Seven button levers in a toy accordion turn on one 2 mm rod, and this bracket holds the rod 7 mm off a flat floor. With the middle of the rod as datum, the levers are 1.2 mm thick and stand at x 0, ±18.5, ±37 and ±55.5. Four 2.2 mm screws enter the floor at x ±9.25 and ±46.25, 5.5 mm above the rod. Beside each lever a spring of 0.9 mm wire, 4.5 mm across, fills the rod from 3.2 to 8.8 mm to its right and rests one leg on the bracket. The rod is threaded in from the side and the case stops its ends. A 90 N pull on one button drags the rod with about 144 N away from the floor and 87 N upward. The yearly need is 100,000.

Acetal, because it slides well against steel, and a single moulding, because it keeps seven pivots in line.

The base is 132 x 18 x 2 mm. Two lugs, 1.5 mm apart, guide each lever with 0.15 mm a side. The left lugs are slotted from the front and the right ones through the base. Together they trap the rod, yet the mould needs no side slides. Only the right lugs resist a pull away from the floor, through a bridge 1.9 mm thick, so this wants a pull test.

A low keeper beyond each spring holds it beside its lever.

A flat strip this long would bow as it cools. A flange, 2 mm wide and 3 mm high along the lower edge, raises the section's stiffness from 12 to about 49 mm⁴, four times as much.

The part in FreeCAD (millimetres):

```python
"""Treble bracket."""

import math

import FreeCAD as App
import Part
from FreeCAD import Vector

WALL = 2
RIB = 1.2
DRAFT = 1
PLAY = 0.2
SMALL = 2.2  # tapping screws
CLEAR = {SMALL: 2.4}
KEYS = 7
KEY_PITCH = 18.5
PIVOT_OFF = 7
ROD_HOLE = 2.2
BRACKET_W, BRACKET_END, BRACKET_FLANGE, BRACKET_SCREW_UP, LUG, LUG_H, LUG_GAP = 18, 10.5, 3, 5.5, (2.2, 8), 8, 1.5
COIL_TURNS = 5
COIL_X = 3.6
TREBLE_WIRE = 0.9
COIL_GAP = 0.05
KEEPER = (7, 3.6)
BASE_Y = PIVOT_OFF - WALL


def row(count, pitch):
    return [(i - (count - 1) / 2) * pitch for i in range(count)]


def front(x, z, width, depth, height, draft):
    """A drafted block that stands on the base and rises to the front, away from the floor (-y)."""
    inset = height * math.tan(math.radians(draft))
    w, d = width / 2, depth / 2
    return Part.makeWedge(
        x - w + inset, BASE_Y - height, z - d + inset, z - d, x - w,
        x + w - inset, BASE_Y, z + d - inset, z + d, x + w,
    )


TREBLE_SCREWS = row(KEYS - 1, KEY_PITCH)[::5] + row(2, KEY_PITCH)


def rod_slots(count, pitch, side):
    """The left lugs are slotted from the front and the right ones through the base: together they trap the rod."""
    r = ROD_HOLE / 2
    start = -LUG[0] / 2 - 0.1
    bottom, top = Vector(start, 0, -r), Vector(start, 0, r)
    arc = Part.Arc(bottom, Vector(start, -side * r, 0), top).toShape()
    sides = Part.makePolygon([top, Vector(start, side * LUG_H, r), Vector(start, side * LUG_H, -r), bottom])
    blade = Part.Face(Part.Wire([arc] + sides.Edges)).extrude(Vector(LUG[0] + 0.2, 0, 0))
    return [blade.translated(Vector(x + side * (LUG_GAP + LUG[0]) / 2, 0, 0)) for x in row(count, pitch)]


def bracket(count, pitch, screws, wire):
    length = (count - 1) * pitch + 2 * BRACKET_END
    base = Part.makeBox(length, WALL, BRACKET_W, Vector(-length / 2, BASE_Y, -BRACKET_W / 2))
    corners = [e for e in base.Edges if abs(e.tangentAt(e.FirstParameter).y) > 0.9]
    base = base.makeFillet(WALL, corners)
    holes = [
        Part.makeCylinder(CLEAR[SMALL] / 2, WALL + 2, Vector(x, BASE_Y - 1, BRACKET_SCREW_UP), Vector(0, 1, 0))
        for x in screws
    ]
    base = base.cut(holes)
    lugs = [
        front(x + side * (LUG_GAP + LUG[0]) / 2, 0, LUG[0], LUG[1], LUG_H, DRAFT / 2)
        for x in row(count, pitch)
        for side in (-1, 1)
    ]
    # keepers: they hold the springs beside their levers
    keeper_x = COIL_X + COIL_TURNS * (wire + COIL_GAP) + wire / 2 + PLAY + RIB / 2
    keepers = [front(x + keeper_x, -WALL, RIB, KEEPER[0], KEEPER[1], DRAFT / 2) for x in row(count, pitch)]
    base = base.multiFuse(lugs + keepers)
    for side in (-1, 1):
        base = base.cut(rod_slots(count, pitch, side))
    return base


# a flange along the lower edge keeps the long strip straight as it cools
flange = front(
    0,
    (WALL - BRACKET_W) / 2,
    (KEYS - 1) * KEY_PITCH + 2 * (BRACKET_END - WALL),
    WALL,
    BRACKET_FLANGE,
    DRAFT,
)

result = bracket(KEYS, KEY_PITCH, TREBLE_SCREWS, TREBLE_WIRE).fuse(flange).removeSplitter()
Part.show(result)
```
